An operator panel sits on top of a folded steel mast, leaning back 35°. We need the piece between the two, 100 a year. The panel must come off with screws; the mast side can be permanent.

Use the centre of the panel's screw pattern as datum. Its flat back has four M5 nuts, 114 mm apart across and 46 mm apart up the slope. The mast is a channel 86 mm wide with 2 mm walls; its top is already cut to the lean and gives a seat from about 24 mm below the datum to 34 mm above. Cables pass from mast to panel through a rubber grommet 6 mm above the datum. Its rim is 38 mm across and stands 2.5 mm out of the panel's back.

People lean on the panel: allow 200 N at its lower edge, 146 mm below the datum.

A flat plate is enough, as the mast's top already has the right angle. The nuts lie 57 mm from the centre and the mast's wall at 43 mm, so the screws stand outside the channel, where a key reaches them from behind.

Leaning on the lower edge gives 200 N × 146 mm = 29 N m. Over the 46 mm pitch that is about 320 N on each screw, 14 mm out from the mast's wall. On half the plate's height, 34 by 3 mm, it makes 87 MPa, well within S355.

The plate is 132 by 68 mm, which leaves 9 mm beyond the screws sideways and 11 mm up and down. A 41 mm hole takes the grommet's rim, so the panel's back lies flat on the plate; at 3 mm the plate is thicker than the rim is high. Outline and holes are laser-cut, and the plate is welded to the mast.

The model, in build123d:

```python
"""Mast head."""

from build123d import *

SIDES = (-1, 1)
CLEAR = {3: 3.4, 4: 4.5, 5: 5.5, 6: 6.6, 8: 9, 10: 11, 12: 13}  # clearance holes, ISO 273
HEAD, HEAD_UP, HEAD_SCREWS = (132, 68, 3), 146, (114, 46)
HEAD_WAY = 41
HEAD_WAY_UP = 152


def grid(pitch, x=0, y=0):
    """The four corners of a hole pattern about (x, y)."""
    return [(x + i * pitch[0] / 2, y + j * pitch[1] / 2) for j in SIDES for i in SIDES]


def holes(d, points, on=Location(), deep=None):
    """Drills the piece in hand: right through, or only so deep under the face."""
    with Locations(*[on * Pos(*point) for point in points]):
        Cylinder(d / 2, 2 * (deep or 60), mode=Mode.SUBTRACT)


with BuildPart() as head:
    with BuildSketch():
        RectangleRounded(*HEAD[:2], 4)
    extrude(amount=HEAD[2])
    holes(CLEAR[5], grid(HEAD_SCREWS))
    holes(HEAD_WAY, [(0, HEAD_WAY_UP - HEAD_UP)])

result = head.part
```
